- Carries and cools the camera module on the tilt axis of a drone's steadied camera.
- Datum: on the tilt axis, which is x; the lens looks toward -y, z up.
- Tilt motor, 19 mm across: turning face at x 6.7 with four M2 on a 14 mm circle; body out to x 15.7. Leads pass its centre in a 6.9 mm bush.
- Module 11 x 19 x 19, middle at x -4.5, back at y 9, two M2 there at x -7.5 and -1.5. It gives off 1.5 W.
- A 10 mm lens collar passes the front at x -4.5.
- The module enters from -x; a cover closes that end at x -17, with a 2.2 mm screw from behind at x -13.5.
- A fixed 3 mm pin, 12 mm from the axis, 32.5 degrees from +y toward +z, begins at x 13.2. It must stop tilt at 27 degrees up and 92 down.
- Room: 20 mm radius. The camera also rolls 37 degrees each way about y, under an arm whose underside is 23.5 mm above the tilt axis. 150 a year.

Heat settles the material. In still air an anodised skin this small sheds about 13 W/m²K, so 1.5 W through some 30 to 35 cm² warms it by 33 to 38 K, provided the whole case shares the heat. So I mill it from 6061 and screw the module flat against a 3 mm back wall. The other walls beside the module are 1.5 mm. In still air at 30 °C the case reaches 63 to 68 °C, and the module must be rated for that.

Outside it is 24 x 23 mm with 2.5 mm edges, which turns well inside the 20 mm radius. At full roll its corners at the cover's end still pass 0.8 mm under the arm. One room, 19.5 x 20 mm, is milled from the cover's end for the module. A 20 mm bore from the other end takes the motor, which then stands only 0.5 mm out of the case. The 3 mm web between them carries the four motor screws and a 7 mm hole for the bush.

The tilt stop costs no extra piece. A step 2.5 mm deep in the motor's end leaves a flat at y 4.6, which meets the pin at both limits. The lens hole is 10.8 mm, so the collar reaches the module without touching the case.

The part in build123d (millimetres):

```python
"""Camera case. It is the camera module's heat sink: 1.5 W warm it by 33 to 38 K in still air."""

import math
from build123d import *

TUBE_Z = 198  # a height on the drone; it doesn't shape this case
M2_CLEAR = 2.4
M2_HEAD = 4.48
TAPPING_CLEAR = 2.6
DOWEL_D = 3
DAMPER_H = 7
PLATE_T = 1.5
PLINTH_LOW = -18
CAMERA_Z = 136
GIMBAL_PLATE_Z = TUBE_Z + PLINTH_LOW - DAMPER_H - PLATE_T
SERVO_D = 19
SERVO_L = 9
SERVO_PCD = 14
ARM_T = 3
ARM_HOLE = 7
LEG_T = 5
PAN_Z = GIMBAL_PLATE_Z - SERVO_L - CAMERA_Z
ROLL_Y = 25
TILT_X = 15.7
ROLL_ARM_OUT = TILT_X + LEG_T
CAMERA_LEFT, CAMERA_RIGHT, CAMERA_H, CAMERA_R = -21.5, 15.2, 23, 2.5
CAMERA_DEPTH, CAMERA_WALL, ROOM_R, LID_X, LID_SCREW_X = 24, 1.5, 4, -17, -13.5
ROLL_RANGE = 37
TILT_UP = 27
TILT_DOWN = 92
TILT_STOP_R = 12
TILT_STOP_OUT = 2.5
CAMERA_END_D = 25  # a cone trims the cover's corners, to pass under the arm above at full roll and any tilt; it leaves this case whole
LENS_X = -4.5
MODULE_BACK = 9
MODULE_SCREW_X = 3
LOCK_COLLAR = 10
LOW = (Align.CENTER, Align.CENTER, Align.MIN)
CUT = Mode.SUBTRACT
MIDDLE = [(0, 0)]


def circle_of(d, count, start=45):
    return [(d / 2 * math.cos(a), d / 2 * math.sin(a)) for a in (math.radians(start + 360 * k / count) for k in range(count))]


def along_x(d, x0, x1, at=MIDDLE, mode=Mode.ADD):
    """Round bosses or holes at places (y, z)."""
    with Locations(*[Location((x0, y, z), (0, 90, 0)) for y, z in at]):
        Cylinder(d / 2, x1 - x0, align=LOW, mode=mode)


def along_y(d, y0, y1, at=MIDDLE, mode=Mode.ADD):
    """Round bosses or holes at places (x, z)."""
    with Locations(*[Location((x, y0, z), (-90, 0, 0)) for x, z in at]):
        Cylinder(d / 2, y1 - y0, align=LOW, mode=mode)


def block(x0, x1, y0, y1, z0, z1, mode=Mode.ADD):
    with Locations(((x0 + x1) / 2, (y0 + y1) / 2, (z0 + z1) / 2)):
        Box(abs(x1 - x0), abs(y1 - y0), abs(z1 - z0), mode=mode)


def rounded(w, h, r, plane=Plane.XY, at=MIDDLE):
    with BuildSketch(plane) as sketch:
        with Locations(*at):
            RectangleRounded(w, h, r)
    return sketch.sketch


def outline(points, plane=Plane.XY):
    """A sketch through corners (u, v) or (u, v, radius)."""
    if sum(a[0] * b[1] - b[0] * a[1] for a, b in zip(points, points[1:] + points[:1])) < 0:
        points = points[::-1]
    with BuildSketch(plane) as sketch:
        Polygon(*[p[:2] for p in points], align=None)
        for u, v, r in [p for p in points if len(p) == 3 and p[2]]:
            fillet(sketch.vertices().sort_by_distance((u, v, 0))[0], r)
    return sketch.sketch


def countersink(places, d, head, depth):
    """Countersunk holes that go in along -z of each place."""
    with Locations(*places):
        CounterSinkHole(d / 2, head / 2, depth, 90)


def port(x, y, z, way):
    """A place whose z axis looks along y."""
    return Plane((x, y, z), (1, 0, 0), (0, way, 0))


SERVO_SCREWS = circle_of(SERVO_PCD, 4)
PAN_BACK = ROLL_Y + SERVO_L
CAMERA_WEB = TILT_X - SERVO_L
TILT_STEP_Y, TILT_STEP_X = TILT_STOP_R * math.cos(math.radians(TILT_DOWN + TILT_UP) / 2) - DOWEL_D / 2, CAMERA_RIGHT - TILT_STOP_OUT  # a step in the case's end meets the fixed pin
MODULE_SCREWS = [(LENS_X + side * MODULE_SCREW_X, 0) for side in (-1, 1)]


def servo_face(plane):
    """Places of the four screws that go in along -z of the plane."""
    return [plane.location * Pos(x, y) for x, y in SERVO_SCREWS]


SERVO_FACES = {  # the faces on which the heads lie
    "pan rotor": Plane((0, 0, PAN_Z - ARM_T), (1, 0, 0), (0, 0, -1)),
    "roll stator": Plane((0, PAN_BACK + LEG_T, 0), (1, 0, 0), (0, 1, 0)),
    "roll rotor": Plane((0, ROLL_Y - ARM_T, 0), (1, 0, 0), (0, -1, 0)),
    "tilt stator": Plane((ROLL_ARM_OUT, 0, 0), (0, 1, 0), (1, 0, 0)),
    "tilt rotor": Plane((CAMERA_WEB - ARM_T, 0, 0), (0, 1, 0), (-1, 0, 0)),
}


def servo_holes(face):
    countersink(servo_face(SERVO_FACES[face]), M2_CLEAR, M2_HEAD, LEG_T if "stator" in face else ARM_T)


def camera_body():
    with BuildPart() as body:
        block(CAMERA_LEFT, CAMERA_RIGHT + CAMERA_R + 1, -CAMERA_DEPTH / 2, CAMERA_DEPTH / 2, -CAMERA_H / 2, CAMERA_H / 2)
        fillet(body.edges(), CAMERA_R)
        split(bisect_by=Plane.YZ.offset(CAMERA_RIGHT), keep=Keep.BOTTOM)
        flare = (CAMERA_RIGHT - CAMERA_LEFT + 2) * math.tan(math.radians(ROLL_RANGE))
        cone = [(CAMERA_LEFT, CAMERA_END_D / 2), (CAMERA_RIGHT + 2, CAMERA_END_D / 2 + flare), (CAMERA_RIGHT + 2, 0), (CAMERA_LEFT - 1, 0), (CAMERA_LEFT - 1, CAMERA_END_D / 2)]
        revolve(outline(cone, Plane.XZ), Axis.X, mode=Mode.INTERSECT)
    return body.part


CAMERA_ROOM = (CAMERA_DEPTH / 2 - CAMERA_WALL + MODULE_BACK, CAMERA_H - 2 * CAMERA_WALL)
ROOM_Y, ROOM_END, MOTOR_ROOM, LENS_HOLE = MODULE_BACK - CAMERA_ROOM[0] / 2, CAMERA_WEB - ARM_T, SERVO_D + 1, LOCK_COLLAR + 0.8

with BuildPart() as case:
    add(camera_body())
    split(bisect_by=Plane.YZ.offset(LID_X), keep=Keep.TOP)
    extrude(rounded(*CAMERA_ROOM, ROOM_R, Plane.YZ.offset(LID_X), [(ROOM_Y, 0)]), ROOM_END - LID_X, mode=CUT)
    along_x(MOTOR_ROOM, CAMERA_WEB, CAMERA_RIGHT, mode=CUT)
    along_x(ARM_HOLE, 0, CAMERA_WEB, mode=CUT)
    block(TILT_STEP_X, CAMERA_RIGHT, TILT_STEP_Y, CAMERA_DEPTH, -CAMERA_H, CAMERA_H, CUT)
    countersink([port(x, CAMERA_DEPTH / 2, z, 1) for x, z in MODULE_SCREWS], M2_CLEAR, M2_HEAD, CAMERA_DEPTH / 2)
    along_y(LENS_HOLE, -CAMERA_DEPTH, 0, [(LENS_X, 0)], CUT)
    along_y(TAPPING_CLEAR, 0, CAMERA_DEPTH, [(LID_SCREW_X, 0)], CUT)
    servo_holes("tilt rotor")

result = case.part
```
